Needed: 420 a year of the piece that joins a suction cup to the hollow stem of a sheet gripper.

- The stem is 16 mm, with a G1/4 male end 12 long below a shoulder. Vacuum comes down its 6 mm bore.
- The cup has a G1/4 male fitting, 10 long, and screws in from below.
- A fixed guide sleeve, 60 across with a flat end, surrounds the stem. With the stem fully down, that end is 77 mm above the stem's shoulder.
- The stem may rise 25 mm. The holder must then land on the sleeve's end.
- A spring, 20 across and 88 long when free, with 14 coils of 1.2 mm wire, pushes between sleeve and holder. It must not be crushed.
- Vacuum pulls on the cup, 100 across, with 470 N at -60 kPa and with up to 710 N at -90 kPa, the most that the ejector draws.
- Cups wear and are changed on the machine without loosening the stem.
- The piece is in plain sight and shouldn't scratch sheets.

The holder joins two threads, passes air, houses a spring and acts as a stop. One turned piece in 6061-T6 does it all, light and airtight, and it is polished because it shows.

The stop sets the length above the stem's shoulder: 77 - 25 = 52 mm. I use that height as a pocket, 28 across and 52 deep, and the spring stands inside it. The rim lands on the sleeve while the spring still has 52 mm, far from solid.

Below the pocket a G1/4 thread runs right through the last 38 mm. Stem and cup use 22 mm of it from opposite ends, and the vacuum passes between them.

The outside is 48, which leaves a rim 7.5 mm wide between its chamfers to land on. Near the bottom, two flats 41 apart let a spanner hold the piece while the cup is unscrewed. The lower edge has a 6 mm chamfer and the upper one 2 mm.

CAD program (CadQuery, mm):

```python
"""Cup holder; z = 0 is the rim that lands on the sleeve, and the stem's shoulder sits on the pocket's floor at z = -52."""

import cadquery as cq

G14 = (13.16, 1.337)
LEAD_IN = 0.5
HOLDER_D = 48
HOLDER_L = 90
POCKET_D = 28
POCKET_L = 52
HOLDER_FLATS = (41, -80, -62)


def spanner_flats(across, z0, z1):
    return (
        cq.Workplane("XY", origin=(0, 0, z0))
        .rarray(2 * across, 1, 2, 1)
        .rect(across, 2 * across)
        .extrude(z1 - z0)
    )


result = (
    cq.Workplane("XY")
    .circle(HOLDER_D / 2)
    .extrude(-HOLDER_L)
    .faces("<Z").edges().chamfer(6)
    .faces(">Z").edges().chamfer(2)
    .faces(">Z").workplane(origin=(0, 0, 0))
    .cboreHole(G14[0], POCKET_D, POCKET_L)
    .faces(">Z").edges(cq.selectors.RadiusNthSelector(0)).chamfer(LEAD_IN)
    .cut(spanner_flats(*HOLDER_FLATS))
)
```
